Design the wheel that carries a small tracked toy on its belt. Six go into each truck, so 1,200,000 a year.

It turns on a plastic stub, 3 mm in diameter and 2.9 mm long, that rises from a shoulder 4.4 mm across. A 1.2 mm steel pin continues from the stub's end. The underside of its 2.2 mm head lies 5.7 mm from the shoulder and keeps the wheel on.

The belt is 6 mm wide, and its middle plane is 3 mm from the shoulder. It is 1.1 mm thick with its tread, and the lowest axle stands 6.1 mm above the floor. Guide lugs on the belt's inside are 1.2 mm wide and 0.9 mm high. Neighbouring axles are 11.3 mm apart.

The load is about 0.25 N at 120 rpm, dry, on paper, with some household dust.

The axle height less the belt gives a radius of 5 mm, and at 11.3 mm pitch that leaves 1.3 mm between wheels. The rim is two discs with a groove between them, 1.6 mm wide and 1.1 mm deep. The lugs run in it with 0.2 mm on each side and below, so the groove guides the belt.

At a quarter of a newton a plain bearing is enough. The bore is 3.2 mm on the stub and 1.4 mm on the pin, and the 5.5 mm long hub has 0.2 mm of end play between shoulder and head.

The wheel is moulded in ABS between two slides, which form the groove. The thickest mass lies between the hub and the groove's floor and would sink as it cools. A ring-shaped hollow 1 mm deep takes some of it out from inside, and a dish 1.4 mm deep does so from outside. The hollow starts at a radius of 2.7 mm, so the face that rubs on the shoulder stays whole.

CAD program (build123d, mm):

```python
"""Road wheel."""

from math import radians, tan
from build123d import *

THIN = 1.0
DRAFT = 0.7
LEAD = 0.2  # lead-in of small holes and pegs
FILLET = 0.3
RELIEF = 0.25  # how far the flat ring round the dish lies below the rim's outer face
ROAD_R = 5
WHEEL_W, GROOVE_W, GROOVE_DEPTH = 5.8, 1.6, 1.1
HUB_D, HUB_END, DISH_FLOOR = 3.4, 5.5, 4.4
CORING_R = (2.7, 4)  # of the ring-shaped hollow in a road wheel's inner face
ROAD_DISH_R = 3.1
ROAD_RING_R = 4.1
STUB_D = 3
STUB_LENGTH = 2.9
RUN = 0.2
WHEEL_PIN_D = 1.2


def about(middle, size):
    return (middle - size / 2, middle + size / 2)


def lean(height, draft=DRAFT):
    return abs(height) * tan(radians(draft))


def outline(corners, plane, r=0):
    """A polygon; a corner's third number, or r, rounds it."""
    with BuildSketch(plane) as sketch:
        with BuildLine():
            Polyline([c[:2] for c in corners], close=True)
        make_face()
        for c in corners:
            if radius := (c[2] if len(c) > 2 else r):
                fillet(sketch.vertices().sort_by_distance((*c[:2], 0))[0], radius)
    return sketch.sketch


def turned(profile, plane, mode=Mode.ADD):
    """Revolves (radius, height) corners about the plane's normal."""
    section = Plane(plane.origin, x_dir=plane.x_dir, z_dir=-plane.y_dir)
    return revolve(outline(profile, section), Axis(plane.origin, plane.z_dir), mode=mode)


def bore(plane, d, z, lead=LEAD, draft=0):
    """A hole from its mouth z[0], where it has a lead-in, to z[1]."""
    way = 1 if z[1] > z[0] else -1
    mouth = [(d / 2 + lead, z[0]), (d / 2, z[0] + way * lead)] if lead else [(d / 2, z[0])]
    return turned([(0, z[0]), *mouth, (d / 2 - lean(z[1] - z[0], draft), z[1]), (0, z[1])], plane, Mode.SUBTRACT)


def twin_disc(radius, depth=GROOVE_DEPTH):
    """The rim of a wheel from its inner face to its outer: two discs and the groove for the belt's lugs."""
    near, far = about(WHEEL_W / 2, GROOVE_W)
    return [(radius, 0, 0.25), (radius, near - 0.1), (radius - depth, near, FILLET), (radius - depth, far, FILLET), (radius, far + 0.1), (radius, WHEEL_W, 0.3)]


def free_wheel(radius, face):
    hub = [(HUB_D / 2, DISH_FLOOR, FILLET), (HUB_D / 2 - 0.1, HUB_END, 0.3), (0, HUB_END)]
    turned([(0, 0), *twin_disc(radius), *face, *hub], Plane.XY)
    bore(Plane.XY, STUB_D + RUN, (0, STUB_LENGTH))
    bore(Plane.XY, WHEEL_PIN_D + RUN, (HUB_END, 0), 0)


with BuildPart() as wheel:
    free_wheel(ROAD_R, [(ROAD_RING_R + 0.15, WHEEL_W), (ROAD_RING_R, WHEEL_W - RELIEF), (ROAD_DISH_R + 0.2, WHEEL_W - RELIEF, 0.4), (ROAD_DISH_R - 0.2, DISH_FLOOR, FILLET)])
    inner, outer = CORING_R
    turned([(inner, 0), (outer, 0), (outer - 0.1, THIN, FILLET), (inner + 0.1, THIN, FILLET)], Plane.XY, Mode.SUBTRACT)

result = wheel.part
```
